The top deck of a robot's frame ties four posts together and carries a head of about 4 kg and a 3D scanner.

Datum: robot's axis; x left, y rear, mm.
- Posts below: M5 at (±100, ±90).
- Head pillars above: M5, radius 158, at 45, 135, 225 and 315 degrees.
- Plastic ring above: 2.9 mm tapping screws, radius 158, at 60, 120, 240 and 300 degrees.
- Scanner's bracket: M4 at (±67, 0), feet out to x = ±76.
- Service panel below: M5 at (±26, 142). It pulls with up to 300 N in the deck's plane.
- Two cable bushes for 30 mm holes at (±55, 105).
- A shell with an inside radius of about 169 surrounds it, but is open at the rear over a width of 258, where hands reach the service panel.
- A 60 mm fan above draws air from below.
- A 50 N push acts on the head, 275 above the deck.

Ten a year.

All neighbours bolt on flat, so this is a plain disc, laser-cut from 3 mm 5052 aluminium. Its radius of 168 mm leaves about 1 mm to the shell. At the rear, where the shell is open, a hand at the service panel can touch the rim, which the laser leaves sharp, so both edges of the rim are broken by 0.3 mm.

The push on the head makes 50 × 0.275 = 13.8 N m. The pillars' front and rear pairs are 223 mm apart, so each pillar pulls or presses with about 31 N. Each stands only 25 mm from a post, so the plate hardly bends. The panel's 300 N lies in the plate's plane, where it is stiffest.

Air passes through three 64 mm holes, at the sides and the front, between the bolted points. Together they have about four times the fan's opening, so they don't throttle it. The side holes start 8 mm outside the scanner bracket's feet. Screw holes are clearance size, 5.5, 4.5 and 3.4 mm, so the posts and the pillars find their places without reaming.

The model, in CadQuery:

```python
"""Band deck."""

import math
import cadquery as cq

BAND_SCREW_ANGLES = (60, 120, 240, 300)
DECK_T = 3
UPPER_DECK_R = 168
POST_X = 100
POST_Y = 90
PILLAR_R = 158
BUSH_HOLE = 30
EDGE_BREAK = 0.3  # on both sides of the rim, which a hand can reach
BAND_WAYS = [(-55, 105), (55, 105)]
RISER, FOOT = (112, 30, 35), 20  # span, width, height; length of a foot
PANEL_SCREWS = [(x, 142) for x in (-26, 26)]
CLEAR = {3: 3.4, 4: 4.5, 5: 5.5, 6: 6.6, 8: 9}
SIDES = (1, -1)


def polar(r, degrees):
    return r * math.cos(math.radians(degrees)), r * math.sin(math.radians(degrees))


def grid(pitch, at=(0, 0)):
    """The corners of a hole pattern; two holes if one pitch is 0."""
    return sorted({(at[0] + i * pitch[0] / 2, at[1] + j * pitch[1] / 2) for i in SIDES for j in SIDES})


POSTS = grid((2 * POST_X, 2 * POST_Y))
PILLAR_ANGLES = range(45, 360, 90)
PILLARS, BAND_SCREWS = [polar(PILLAR_R, t) for t in PILLAR_ANGLES], [polar(PILLAR_R, t) for t in BAND_SCREW_ANGLES]


def hat_feet(size, at=(0, 0)):
    return grid((size[0] + FOOT + 2, 0), at)


result = (
    cq.Workplane("XY")
    .circle(UPPER_DECK_R)
    .extrude(DECK_T)
    .edges("%CIRCLE")
    .chamfer(EDGE_BREAK)
    .pushPoints(POSTS + PILLARS + PANEL_SCREWS)
    .circle(CLEAR[5] / 2)
    .cutThruAll()
    .pushPoints(hat_feet(RISER))
    .circle(CLEAR[4] / 2)
    .cutThruAll()
    .pushPoints(BAND_SCREWS)
    .circle(CLEAR[3] / 2)
    .cutThruAll()
    .pushPoints(BAND_WAYS)
    .circle(BUSH_HOLE / 2)
    .cutThruAll()
    .pushPoints([(-116, 0), (116, 0), (0, -100)])
    .circle(64 / 2)  # air rises to the fan
    .cutThruAll()
)
```
